Behind a glass door, opposite its pull handle, a piece is needed that backs up the handle's screws and holds the catch magnet. 50 a year.

Datum: the line through both handle screws, halfway between them, on the back of the door; x points to the door's free edge.
- Two M4 screws at heights ±40 mm, through 11 mm holes in the glass. They thread into the handle in front.
- The glass ends at x 19 mm. The see-through window begins at x -13 mm, and must stay clear.
- A steel catch post, 12 mm across, meets the closed door at x 6 mm, height 0. Its end is 6 mm behind the door's back.
- The magnet is 10 mm across and 3 mm thick, and must not be struck.
- Pull at the handle up to 60 N.
- Clamping must not load the glass at a point.

Glass wants its clamping spread, so I use a flat bar: 25 × 6 mm aluminium 6061, sawn to 100 mm, drilled and powder-coated black. The 6 mm thickness just reaches the catch post.

The bar lies off centre, from x -6.5 to 18.5 mm. That covers the 11 mm glass holes with 1 mm to spare on the inner side, stays 0.5 mm inside the glass edge, and brings the middle of the bar to the catch at x 6 mm. The window stays 6.5 mm clear.

The magnet is glued into a flat-bottomed seat, 10.1 mm across and 3.1 mm deep. It lies 0.1 mm below the surface, so the aluminium round it meets the post first. Under the seat 2.9 mm of metal remains. The seat is plugged while the bar is coated: 0.07 mm of powder on its wall would leave only 9.96 mm for the 10 mm magnet.

Two 4.5 mm holes pass the handle's screws.

The model, in CadQuery:

```python
"""Strike. Clamps the handle through the glass and carries the magnet of the catch."""

import cadquery as cq

CLEAR = {3: 3.4, 4: 4.5, 5: 5.5, 6: 6.6}  # ISO 273 medium
PULL_SCREWS = 80
STRIKE_W, STRIKE_T, STRIKE_H, STRIKE_OFF, MAGNET_D, MAGNET_T, MAGNET_SUNK = 25, 6, 100, 6, 10, 3, 0.1
MAGNET_SEAT = MAGNET_D + 0.1

strike = (
    cq.Workplane("XZ")
    .center(STRIKE_OFF, 0)
    .rect(STRIKE_W, STRIKE_H)
    .extrude(-STRIKE_T)
    .copyWorkplane(cq.Workplane("XZ"))
    .pushPoints([(0, -PULL_SCREWS / 2), (0, PULL_SCREWS / 2)])
    .hole(CLEAR[4])
    .copyWorkplane(cq.Workplane("XZ", origin=(STRIKE_OFF, STRIKE_T, 0)))
    .circle(MAGNET_SEAT / 2)
    .cutBlind(MAGNET_T + MAGNET_SUNK)
)

result = strike
```
